The tip of a pallet truck's fork is a bare steel plate, 5 mm thick, which has to push past pallet blocks without bending or snagging. Design an edge for it, 300 a year. Seen from above, the plate ends in a nose of 45 mm radius. From there its sides run back at 25° to the fork's length, on lines that meet the ends of the fork's flanges, 170 mm apart outside and 76 mm behind the nose's centre. The plate itself leaves these lines 35 mm behind that centre, where it is 132 mm wide, and runs straight back, so that a notch 41 mm long and 19 mm wide is open in front of each flange. Measured down from the plate's underside, a small laser scanner hangs inside the tip: its body fills the first 38 mm, 50 mm wide, and the optics below that must see out all round. Driving forks first, the truck can push with 1.4 kN. Nothing may stand out beyond the nose and the 25° lines.

The bare plate needs depth at its edge, but only down to the scanner's optics. A strip stood on edge under the plate gives that: 35 mm high, it ends 3 mm above the optics.

I cut the strip from 4 mm S355 by laser, about 303 mm long, and roll it round the nose in one piece. A single strip has no joint at the front, where the blocks hit. The bend has 45 mm outside radius and the legs run back at 25°, so the strip lies flush with the plate as far as the notches, crosses these on the 25° lines and offers nothing to snag. Its ends meet the ends of the flanges, so a push of 1.4 kN runs straight back into them.

S355 suits welding to the fork, along the plate's edge as far as the notches and at the flanges' ends. Between the two, each leg bridges its notch for up to 43 mm. A block that bears on the leg there acts on a wedge: with friction of only 0.2, a push of 1.4 kN along the fork presses square to the leg with 1,400 / (sin 25° + 0.2 × cos 25°) = 2,300 N. Taken as hinged at both ends of the gap, the leg bears at most 2,300 × 43 / 4 = 25,000 N mm on a section modulus of 35 × 4² / 6 = 93 mm³, or 270 N/mm², three quarters of the yield strength of S355. Inside the nose the strip leaves a radius of 41 mm, ample for a scanner 50 mm wide.

CAD program (CadQuery, mm):

```python
"""Toe guard. The origin is the nose's centre, at the strip's lower edge; the tip points to +y, and the plate's underside lies at z = 35."""

import math
import cadquery as cq

FORK_W = 170
TIP_Y = 1620
NOSE_R = 45
NOSE_ANGLE = 25
TOE_T = 4
TOE_H = 35
NOSE_Y = TIP_Y - NOSE_R
FLANGE_END = NOSE_Y - (FORK_W / 2 - NOSE_R / math.cos(math.radians(NOSE_ANGLE))) / math.tan(math.radians(NOSE_ANGLE))

t, angle = TOE_T / 2, math.radians(NOSE_ANGLE)
apex = (NOSE_R - t) / math.sin(angle)
root = (apex - FLANGE_END + NOSE_Y - t * math.sin(angle)) * math.tan(angle), FLANGE_END - NOSE_Y + t * math.sin(angle)

c, s = math.cos(angle), math.sin(angle)
inner_r = NOSE_R - TOE_T

result = (
    cq.Workplane("XY")
    .moveTo(root[0] + t * c, root[1] + t * s)
    .lineTo(NOSE_R * c, NOSE_R * s)
    .threePointArc((0, NOSE_R), (-NOSE_R * c, NOSE_R * s))
    .lineTo(-root[0] - t * c, root[1] + t * s)
    .lineTo(-root[0] + t * c, root[1] - t * s)
    .lineTo(-inner_r * c, inner_r * s)
    .threePointArc((0, inner_r), (inner_r * c, inner_r * s))
    .lineTo(root[0] - t * c, root[1] - t * s)
    .close()
    .extrude(TOE_H)
)
```
